Ultrasonic range sensors, each a smooth 12 mm cylinder of 8 g, sit in plastic cups behind a delivery robot's bumper, and something soft must hold each one there and keep its ringing out of the plastic. The cup's seat is 8 mm deep, open at the front and ending on a ledge 14 mm across; it is 15.92 mm across in its inner 3 mm and widens from there to 16.09 mm at the front; the sensor is pushed in from the front until the cup's floor stops it, so a poking finger loads the floor and not the holder. Four go into each robot, 8,000 a year, and they must grip indoors for years without glue.

The gap between sensor and cup is (15.92 − 12) / 2 = 1.96 mm all round at the inner end, and (16.09 − 12) / 2 = 2.05 mm at the front. A rubber tube with a wall of 2.3 mm fills it, squeezed by 0.34 mm or 15% at the inner end and by 0.25 mm or 11% at the front, 14% on average. That is enough to hold an 8 g sensor by friction, but too much for a thumb to push it in dry. EPDM of 60 Shore A (E about 3.6 MPa) presses with some 4/3 × 3.6 × 0.14 = 0.67 MPa on π × 12 × 8 = 302 mm², which is 200 N, and dry friction of 0.5 or more makes that a push of at least 100 N. So the bore is wiped with soapy water first: at a friction of about 0.2 the push is 40 N, and the grip returns as the water dries.

The outside is 16 mm, 0.08 mm more than the seat's inner end. Extruded tube can be 0.5 mm off that, so the sleeve may sit loose until the sensor swells it: the cup is kept open side up while the sensor goes in, and the ledge stops the sleeve. The wall must keep within 0.2 mm, which leaves at least 0.14 mm of squeeze at the inner end. The bore is 11.4 mm. At 8 mm long, it fills the seat down to the ledge.

EPDM ages slowly and keeps its squeeze. The shape is a plain tube, so I cut it from extruded stock, and it needs no mould of its own.

The model, in CadQuery:

```python
"""Sonar sleeve."""

import cadquery as cq

SLEEVE_D = 16
SLEEVE_BORE = 11.4
SLEEVE_L = 8

result = cq.Workplane("XY").circle(SLEEVE_D / 2).circle(SLEEVE_BORE / 2).extrude(SLEEVE_L)
```
